A small round circuit board is screwed flat onto the aluminium floor inside a robot's tool flange. Its underside has bare solder joints and tracks at up to 48 V, which must not touch the metal.

- Board: Ø58, 1.6 mm thick, fixed by two M2.5 × 6 screws on a Ø49 circle, at 25° and 205°
- Flange: pocket Ø61; its floor has a recess of Ø42, 1 mm deep, under the middle of the board
- Thread in the floor: 6 mm deep, so whatever lies between should take little of the screw's length
- The flange moves with the robot's last joint; nothing may work loose
- 500 a year

A sheet of film between board and floor is enough. PET insulates far beyond 48 V at this thickness, and it gives way into the recess where the solder joints push it down.

I take 0.25 mm. The M2.5 × 6 screws then still reach 6 − 1.6 − 0.25 = 4.15 mm into the floor. The outline is the board's own Ø58, so every track is covered up to the edge, and there is 1.5 mm to the pocket's wall.

The film lifts the board by its own thickness, so the joints over the recess have 1 + 0.25 − 0.25 = 1 mm before they pinch the film on its bottom. They must be clipped to 0.8 mm at most, without sharp ends. Outside the Ø42 no joint may stand out from the board, as the screws would press it into the film.

Two Ø3 holes pass the screws with 0.25 mm round each, so the film needn't be lined up exactly. The screws clamp it with the board, and it needs no glue. It is cut on a steel-rule die in one stroke.

The part in FreeCAD (millimetres):

```python
"""Tool board insulator. Keeps the board's lower tracks off the flange."""

import math

import FreeCAD as App
import Part
from FreeCAD import Vector

LEAD = 0.5
TOOL_BOARD_D = 58
TOOL_BOARD_BOLTS = {"m": 2.5, "count": 2, "circle": 49, "first": 25}  # thread, number, pitch circle, angle
INSULATOR_T = 0.25


def polar(r, angle, z=0):
    return Vector(r * math.cos(math.radians(angle)), r * math.sin(math.radians(angle)), z)


def spots(bolts):
    return [polar(bolts["circle"] / 2, bolts["first"] + k * 360 / bolts["count"]) for k in range(bolts["count"])]


part = Part.makeCylinder(TOOL_BOARD_D / 2, INSULATOR_T)
for spot in spots(TOOL_BOARD_BOLTS):
    part = part.cut(Part.makeCylinder((TOOL_BOARD_BOLTS["m"] + LEAD) / 2, INSULATOR_T, spot))

result = part
Part.show(result)
```
